We need a bracket that joins a stepper to a 32 x 5 mm ball screw; our wire EDM has one on each of its two main axes, so 100 a year.

The screw's axis lies 45 mm above a milled iron seat. Along the axis, from the screw side:

- 0 to 28 mm: a preloaded pair of 7204 bearings, 47 mm outside. A cap on four M4 screws, on a 57 mm circle, must clamp their outer rings.
- 28 to 41 mm: a locknut of 32 mm diameter, fitted from the motor side.
- 47 to 97 mm: a coupling of 40 mm diameter.
- 110 mm: the face of a NEMA 34 motor, with a 73 mm spigot and four M5 screws on a 69.6 mm square.

The motor's 6 N m can push 6 x 2π x 0.9 / 0.005 = 6800 N either way. Slides pass over the bracket and leave a room 110 mm wide and 100 high. Oil and some mist get in.

Bearings and motor must share one axis, or the coupling bends at every turn. Both seats are therefore bored in one block, milled from cast iron bar. At 100 a year that needs no pattern.

The block is 100 mm wide and 90 high, with a bearing wall, a 12 mm motor wall and a 20 mm foot between them. The 62 mm gap gives access to the coupling and to four M8 screws. Two 8 mm dowels keep the alignment.

The bearing seat is 27.5 mm deep for a pair 28 mm wide. The rings stand 0.5 mm proud, so the cap clamps them and not the housing. Behind them a shoulder with a 40 mm bore lets the locknut through, as does the 46 mm hole in the motor wall.

At the screw holes 82 mm of the foot's width remains. Thrust bends it there with 6800 x 35 / (82 x 20² / 6) = 44 N/mm², which is low for cast iron.

The part in build123d (millimetres):

```python
"""Feed bracket."""

import math
from dataclasses import dataclass
from functools import cache
from itertools import count
from typing import NamedTuple
from build123d import *

SNUG = 0.02
NIP = 0.5  # gap under a cap, so that its screws clamp the outer rings of a bearing pair
BED_PAD = 380
SADDLE_X = 285
Y_RAIL_PAD = 150
FEED_HEIGHT = 45
FEED_FOOT = 20
FEED_W = 100
FEED_BEARING_WALL = (0, 36)
FEED_MOTOR_WALL = (98, 110)
X_DRIVE_AT = 680
X_SCREW_L = 730
Y_DRIVE_AT = 497
Y_SCREW_L = 1300
TAIL_WALL = 20
CAP_T = 10
CAP_CIRCLE = 57
COLUMN_X = -480
COLUMN_Y = 300
COLUMN_H = 1712
LIFT_SCREW_Y = 42
LIFT_PLATE_T = 22


class RailSize(NamedTuple):
    """A profile rail with its square block."""
    width: float
    height: float
    pitch: float
    screw: tuple  # thread, length
    hole: tuple  # diameter, counterbore, its depth
    top: float
    block: tuple  # length, width, gap under it
    pattern: tuple  # along, across, thread, depth
    buffer: tuple  # diameter, height, stud

    def port(self):
        return self.block[0] / 2, 0, (self.height + self.top - 1) / 2


RAIL_30 = RailSize(28, 26, 80, (8, 30), (9, 14, 12), 45, (97, 60, 6), (40, 40, 8, 12), (20, 20, 8))


class StepperSize(NamedTuple):
    """A square stepping motor."""
    side: float
    length: float
    flange: float
    square: float
    hole: float
    spigot: float
    shaft: tuple


NEMA_34 = StepperSize(86, 150, 10, 69.6, 5.5, 73, (14, 35))
BEARING_204 = (20, 28.6, 47, 14)
SHOULDER_204 = 40
COUPLING_WAY = 46
PITCH = {3: 0.5, 4: 0.7, 5: 0.8, 6: 1, 8: 1.25, 10: 1.5, 12: 1.75, 16: 2, 20: 2.5}
CLEARANCE = {3: 3.4, 4: 4.5, 5: 5.5, 6: 6.6, 8: 9, 10: 11, 12: 13.5, 16: 17.5}
COUNTERBORE = {3: 6.5, 4: 8, 5: 10, 6: 11, 8: 15, 10: 18, 12: 20}
CAP_HEAD = {3: (5.5, 2.5), 4: (7, 3), 5: (8.5, 4), 6: (10, 5), 8: (13, 6), 10: (16, 8), 12: (18, 10), 16: (24, 14)}  # diameter, key
BUTTON_HEAD = {3: (5.7, 2), 4: (7.6, 2.5), 5: (9.5, 3)}
HEX_HEAD = {8: (13, 5.3), 10: (16, 6.4), 12: (18, 7.5)}  # across flats, height
CAP = "ISO4762"
BUTTON = "ISO7380"
HEX = "ISO4017"
GRUB = "ISO4026"
DOWEL = "ISO2338"
CUT = Mode.SUBTRACT
RIGHT = (1, 0, 0)
BACK = (0, 1, 0)
UP = (0, 0, 1)
ACROSS = {"x": (Plane.YZ, RIGHT), "y": (Plane.XZ, BACK), "z": (Plane.XY, UP)}
CORNERS = (45, 135, 225, 315)
Z_TO_X = Rot(0, 90, 0)
X_TO_Y = Rot(0, 0, 90)
ABOUT_FACE = Rot(0, 0, 180)


def wide(size, middle=0):
    return middle - size / 2, middle + size / 2


def grid(xs, ys, zs):
    """All points with these coordinates; a single number stands for itself."""
    xs, ys, zs = (v if isinstance(v, (tuple, list)) else (v,) for v in (xs, ys, zs))
    return [(x, y, z) for x in xs for y in ys for z in zs]


def polar(circle, angles):
    return [(circle / 2 * math.cos(math.radians(a)), circle / 2 * math.sin(math.radians(a))) for a in angles]


def mirrored(half):
    """An outline that is symmetric about its second axis, from its half."""
    return half + [(-p[0], *p[1:]) for p in reversed(half)]


def heading(frame, way):
    return [round(v, 6) for v in (frame * Pos(way)).position - frame.position]


def facing(frame, point, out):
    """A frame on a face, with +z out of it."""
    return frame * Location(Plane(point, z_dir=out))


def outline(points):
    """A closed sketch; a third number rounds that corner."""
    with BuildSketch() as sketch:
        Polygon(*[p[:2] for p in points], align=None)
        for radius in sorted({p[2] for p in points if len(p) > 2}):
            fillet([sketch.vertices().sort_by_distance((*p[:2], 0))[0] for p in points if p[2:] == (radius,)], radius)
    return sketch.sketch


def push(axis, sketch, span, mode=Mode.ADD):
    """Extrudes a sketch over a span of an axis. Its coordinates are y, z across x; x, z across y; x, y across z."""
    plane, way = ACROSS[axis]
    extrude(Pos(Vector(way) * min(span)) * (plane * sketch), abs(span[1] - span[0]), dir=way, mode=mode)


def prism(axis, points, span, mode=Mode.ADD):
    push(axis, outline(points), span, mode)


def pads(axis, spans_u, spans_v, span, radius=0, mode=Mode.ADD):
    """A rectangle for each pair of spans, with rounded corners."""
    with BuildSketch() as sketch:
        for u in spans_u:
            for v in spans_v:
                with Locations((sum(u) / 2, sum(v) / 2)):
                    size = abs(u[1] - u[0]), abs(v[1] - v[0])
                    RectangleRounded(*size, radius) if radius else Rectangle(*size)
    push(axis, sketch.sketch, span, mode)


def rounds(axis, diameter, span, centres=((0, 0),), mode=Mode.ADD):
    with BuildSketch() as sketch:
        with Locations(*centres):
            Circle(diameter / 2)
    push(axis, sketch.sketch, span, mode)


def bore(axis, diameter, span, centres=((0, 0),)):
    rounds(axis, diameter, span, centres, CUT)


def hexagon(axis, flats, span, mode=Mode.ADD):
    with BuildSketch() as sketch:
        RegularPolygon(flats / 2, 6, major_radius=False)
    push(axis, sketch.sketch, span, mode)


def turned(axis, profile, mode=Mode.ADD):
    """Revolves a profile of (radius, place along the axis) points."""
    plane, about = {"x": (Plane.YX, Axis.X), "y": (Plane.XY, Axis.Y), "z": (Plane.XZ, Axis.Z)}[axis]
    revolve(plane * outline(profile), about, mode=mode)


def stepped(axis, start, steps, lead_in=0.5):
    """A shaft of (diameter, end) steps, with both ends chamfered."""
    profile = []
    for diameter, end in steps:
        profile += [(diameter / 2, start), (diameter / 2, end)]
        start = end
    (r0, first), *middle, (r1, last) = profile
    turned(axis, [(0, first), (r0 - lead_in, first), (r0, first + lead_in), *middle, (r1, last - lead_in), (r1 - lead_in, last), (0, last)])


@cache
def screw(standard, d, length):
    with BuildPart() as part:
        turned("z", [(0, -length), (d / 2 - 0.4, -length), (d / 2, 0.4 - length), (d / 2, 0), (0, 0)])
        if standard == CAP:
            head, key = CAP_HEAD[d]
            turned("z", [(0, 0), (head / 2, 0), (head / 2, 0.9 * d), (0.45 * head, d), (0, d)])
            hexagon("z", key, (0.45 * d, d), CUT)
        elif standard == BUTTON:
            head, key = BUTTON_HEAD[d]
            turned("z", [(0, 0), (head / 2, 0), (head / 2, 0.15 * d), (0.27 * head, 0.55 * d, 0.4 * d), (0, 0.55 * d)])
            hexagon("z", key, (0.2 * d, d), CUT)
        elif standard == HEX:
            hexagon("z", HEX_HEAD[d][0], (0, HEX_HEAD[d][1]))
        elif standard == GRUB:
            hexagon("z", d / 2, (-0.45 * d, 0), CUT)
    return part.part


@cache
def plain_pin(d, length, lead_in):
    with BuildPart() as part:
        stepped("z", 0, [(d, length)], lead_in)
    return part.part


def copies(name, count, first=1):
    return [f"{name}-{k}" for k in range(first, first + count)]


def put(names, way=UP, travel=100):
    """A step of the assembly."""
    return {"put": [names] if isinstance(names, str) else names, "from": list(way), "travel": travel}


@dataclass
class Screws:
    """Like screws or dowels at the same points of each frame. They come from `out`, pass `grip` before their thread, and lie `sink` deep.
    Those in a pocket leave it by the move `then`."""
    name: str
    standard: str
    d: int
    length: int
    grip: float
    frames: list
    points: list
    out: tuple
    sink: float = 0
    then: tuple = ()
    pitch: float = 0

    def __post_init__(self):
        self.pitch = self.pitch or PITCH[self.d]

    def seats(self, piece=Location()):
        """Where the heads bear, seen from a piece's frame."""
        return [piece.inverse() * facing(frame, point, self.out) for frame in self.frames for point in self.points]

    def placed(self):
        if self.standard == DOWEL:
            return [seat * Pos(0, 0, -self.length) * plain_pin(self.d, self.length, self.d / 10) for seat in self.seats()]
        return [seat * screw(self.standard, self.d, self.length) for seat in self.seats()]

    def names(self, frame=None):
        each = len(self.points)
        return copies(self.name, each * len(self.frames)) if frame is None else copies(self.name, each, frame * each + 1)

    def step(self, frame=None, beyond=1):
        at, travel = self.frames[frame or 0], self.length + self.sink + beyond
        if self.then:
            return {"put": self.names(frame), "path": [heading(at, Vector(self.out) * travel), heading(at, self.then)]}
        return put(self.names(frame), heading(at, self.out), travel)

    def steps(self):
        return [self.step(frame) for frame in range(len(self.frames))]


def cut_holes(holes):
    """Cuts holes of (mouth, diameter, depth) as one feature."""
    add([mouth * Solid.make_cylinder(d / 2, depth, -Plane.XY) for mouth, d, depth in holes if depth], mode=CUT)


def drill(piece, *groups):
    """Clearance holes and counterbores in the piece that stands at this frame."""
    seats = [(group, seat) for group in groups for seat in group.seats(piece)]
    cut_holes([*((seat, group.d + SNUG if group.standard == DOWEL else CLEARANCE[group.d], group.grip) for group, seat in seats),
               *((seat * Pos(0, 0, group.sink), COUNTERBORE[group.d], group.sink) for group, seat in seats if group.sink)])


def tap(piece, *groups):
    """Threads and dowels' seats, with room for the lead of tap or reamer."""
    cut_holes((seat * Pos(0, 0, -group.grip), group.d - SNUG * (group.standard == DOWEL), group.length - group.grip + 3.5 * group.pitch)
              for group in groups for seat in group.seats(piece))


SADDLE = Pos(SADDLE_X, 0, BED_PAD + RAIL_30.top)
Y_DRIVE_PAD = Y_RAIL_PAD - 12
FEEDS = [Pos(X_DRIVE_AT, 0, BED_PAD + FEED_HEIGHT), SADDLE * Pos(0, Y_DRIVE_AT, Y_DRIVE_PAD + FEED_HEIGHT) * X_TO_Y]
FEED_TAILS = [feed * Pos(-length - TAIL_WALL, 0, 0) for feed, length in zip(FEEDS, (X_SCREW_L, Y_SCREW_L))]
FEED_MOTORS = [at * Pos(FEED_MOTOR_WALL[1], 0, 0) for at in FEEDS]
COLUMN = Pos(COLUMN_X, COLUMN_Y, BED_PAD)
COLUMN_TOP = COLUMN * Pos(0, 0, COLUMN_H)
LIFT_SCREW = COLUMN_TOP * Pos(0, LIFT_SCREW_Y, 0)
BEARING_CAPS = [*(at * ABOUT_FACE * Z_TO_X for at in FEEDS + FEED_TAILS), LIFT_SCREW * Pos(0, 0, LIFT_PLATE_T)]
FOOT_TOP = FEED_FOOT - FEED_HEIGHT
FEED_BRACKET_SCREWS = Screws("Feed bracket screw", CAP, 8, 35, FEED_FOOT, FEEDS, grid((52, 82), wide(72), FOOT_TOP), UP)
FEED_BRACKET_DOWELS = Screws("Feed bracket dowel", DOWEL, 8, 32, FEED_FOOT, FEEDS, grid(67, wide(72), FOOT_TOP), UP)
CAP_SCREWS = Screws("Bearing cap screw", CAP, 4, 12, 5, BEARING_CAPS, [(x, y, 5) for x, y in polar(CAP_CIRCLE, CORNERS)], UP, CAP_T - 5)
FEED_MOTOR_SCREWS = Screws("Feed motor screw", CAP, 5, 20, NEMA_34.flange, FEED_MOTORS,
                           grid(NEMA_34.flange, wide(NEMA_34.square), wide(NEMA_34.square)), RIGHT)


@cache
def make_feed_bracket():
    """Carries the preloaded 7204 pair, back to back, and a NEMA 34 mount"""
    with BuildPart() as part:
        prism("x", mirrored([(FEED_W / 2, -FEED_HEIGHT), (FEED_W / 2, FEED_HEIGHT, 6)]), (NIP, FEED_MOTOR_WALL[1]))
        pads("y", [(FEED_BEARING_WALL[1], FEED_MOTOR_WALL[0])], [(FOOT_TOP, 2 * FEED_HEIGHT)], wide(FEED_W), mode=CUT)
        bore("x", BEARING_204[2], (0, 2 * BEARING_204[3]))
        bore("x", SHOULDER_204, FEED_BEARING_WALL)
        bore("x", COUPLING_WAY, FEED_MOTOR_WALL)
        bore("x", NEMA_34.spigot, wide(6, FEED_MOTOR_WALL[1]))
        drill(FEEDS[0], FEED_BRACKET_SCREWS, FEED_BRACKET_DOWELS)
        tap(FEEDS[0], CAP_SCREWS, FEED_MOTOR_SCREWS)
    return part.part


result = make_feed_bracket()
```
